- Pushes used tips off the 96 nozzles of a pipetting head, 12 columns by 8 rows at 9 mm pitch.
- Datum: middle of the array, and the underside of the cylinder block as height 0. Springs hold the part up against that face.
- Nozzles: 5.45 mm across at the top, narrowing below height -3 by 0.07 mm per mm.
- Tips: collar 7.2 mm across, mouth at height -6.
- Freeing all tips at once takes about 900 N, but the drive can spare only about 680 N for it.
- Four shoulder bolts at (±45, ±40) move the part 7 mm down; each has a 4 mm shoulder ending at height 0 and an M3 thread 5 mm long.
- Screws in the block's underside, in 8 mm recesses at (±61, ±30), must stay reachable.
- The surrounding skirt leaves 134 mm of width.
- Wiped with 70% ethanol; 150 a year.

The drive can't free all tips at once, so the underside has three levels, 0.75 mm apart. The outer four columns are pushed first, then the next four, then the middle four: 32 tips each, about 300 N. By the time the next level touches, the taper has already opened 0.75 × 0.07 = 0.05 mm on the tips before. The steps run straight from front to back, so each is a plain milling pass.

The plate is 6061-T6, 109 x 90 mm, and 5.5, 4.75 and 4 mm thick. That leaves 0.5 mm above the first tips at rest, and the thick edge holds the bolts' full 5 mm of thread. The middle is weakest: 150 N × 36 mm / ((90 - 8 × 6) × 4² / 6) = 48 MPa, well within the alloy's strength.

Holes of 6 mm clear the nozzles by 0.27 mm all round and still catch 0.6 mm of each collar. The width stops 2.5 mm short of the recessed screws.

The model, in CadQuery:

```python
"""Stripper plate. z = 0 is its lowest face, at height -5.5; its top, z = 5.5, meets the cylinder block at height 0."""

import cadquery as cq

PLATE = 12
PITCH, COLUMNS, ROWS = 9, 12, 8
STRIPPER_T, STRIPPER_HOLE = 5.5, 6
STRIPPER_STEPS = ((8 * PITCH, 0.75), (4 * PITCH, 1.5))  # width and depth: it frees the tips in three lots of 32
HEAD_W = 67
HEAD_D = 46
EDGE_Y = 40
INNER_PLATE = (2 * (HEAD_W - PLATE) - 1, 2 * HEAD_D)
ON = (True, True, False)

part = (
    cq.Workplane("XY")
    .box(INNER_PLATE[0], INNER_PLATE[1] - 2, STRIPPER_T, centered=ON)
    .edges("|Z")
    .fillet(3)
)

for width, depth in STRIPPER_STEPS:
    part = part.cut(cq.Workplane("XY").box(width, INNER_PLATE[1], depth, centered=ON))

result = (
    part.faces(">Z")
    .workplane(origin=(0, 0, 0))
    .rarray(PITCH, PITCH, COLUMNS, ROWS)
    .hole(STRIPPER_HOLE)
    .faces(">Z")
    .workplane(origin=(0, 0, 0))
    .rarray(10 * PITCH, 2 * EDGE_Y, 2, 2)
    .hole(3)
)
```
